A microplate dropped into its nest from above must be pushed diagonally against two fixed walls by a spring at the opposite corner, with about 2 N, and lift out again by hand. The plate's corner has a 3.2 mm radius and a rim 2.4 mm high standing on the nest's floor; the spring's seat on the tray is an upright face across that corner, 20 mm wide, 1.8 mm outside the plate and from 14 to 20 mm below the floor, with two M2 threads 8 mm apart at 17 mm below. Above the seat the tray is cut back, so the spring may stand up to 2 mm inside the plate's outline when the nest is empty. It meets water and 70% isopropanol, and 300 are made a year.

The push must stay gentle though plates differ in size, so I want a long, thin leaf. It is cut from 0.2 mm stainless spring steel, 14 mm wide, bent and tumbled; the steel stands the wiping.

The leaf is screwed low on the tray and rises to a knee that touches the plate's rim 1.1 mm above the floor. That gives about 16.3 mm of free length above the screw heads. The shape is drawn as it stands against a plate, though its knee comes 0.14 mm too far in. Free, the knee is to stand 1.8 mm inside the plate's outline, which gives 3 x 190000 x 0.0093 x 1.8 / 16.3³ = 2.2 N.

The bending stress is 2.2 x 16.3 x 6 / (14 x 0.2²) = 384 MPa, which hard-rolled 301 takes without setting.

Above the knee the leaf slopes outward at 40° for 7.5 mm, so a plate pressed down pushes it aside. That takes 2.2 x tan 40° = 1.8 N before friction, and a plate weighs only about 0.5 N: one that is just dropped in stays perched on the leaf, and must be pressed home at that corner by hand, with about 3 N. The bends have an inside radius of at least 1 mm, five times the thickness, against cracking.

The model, in CadQuery:

```python
"""Corner clip, drawn as a plate holds it.

Z = 0 is the nest's floor and Y points into the nest: the seat is at Y = -2, the plate's corner at Y = -0.2.
"""

from math import cos, radians, sin
import cadquery as cq

SIDES = (-1, 1)
CLEAR = {2: 2.4, 2.5: 2.9, 3: 3.4, 4: 4.5, 5: 5.5, 6: 6.6}  # clearance holes

TRAY_T = 20
CLIP_T = 0.2
CLIP_LEAN = 2
CLIP_ROOT = -13.5
CLIP_KNEE = 1.5
CLIP_BOLTS = [(s * 4, 3 - TRAY_T) for s in SIDES]


def folded(corners, width, t, r, plane="YZ"):
    """A sheet bent along a line, with its thickness t on the line's left; r is the least inside radius."""
    outside = [cq.Vector(*p) for p in corners]
    ways = [(b - a).normalized() for a, b in zip(outside, outside[1:])]
    lefts = [cq.Vector(-w.y, w.x) for w in ways]
    inside = [
        p + (m + n) * (t / (1 + m.dot(n)))
        for p, m, n in zip(outside, lefts[:1] + lefts, lefts + lefts[-1:])
    ]
    sheet = cq.Workplane(plane).polyline(outside + inside[::-1]).close().extrude(width / 2, both=True)

    for i in range(1, len(corners) - 1):
        turns_left = ways[i - 1].cross(ways[i]).z > 0
        inside_r = r if turns_left else r + 2 * t
        for p, radius in ((outside[i], r + t), (inside[i], inside_r)):
            middle = cq.Workplane(plane).plane.toWorldCoords((p.x, p.y)).toTuple()
            sheet = sheet.edges(cq.selectors.NearestToPointSelector(middle)).fillet(radius)
    return sheet


clip = folded(
    [
        (-CLIP_LEAN, -TRAY_T),
        (-CLIP_LEAN, CLIP_ROOT),
        (0, CLIP_KNEE),
        (-8 * sin(radians(40)), CLIP_KNEE + 8 * cos(radians(40))),
    ],
    14,
    CLIP_T,
    1,
)
holes = (
    cq.Workplane("XZ", origin=(0, -CLIP_LEAN, 0))
    .pushPoints(CLIP_BOLTS)
    .circle(CLEAR[2] / 2)
    .extrude(2 * CLIP_T, both=True)
)

result = clip.cut(holes)
```
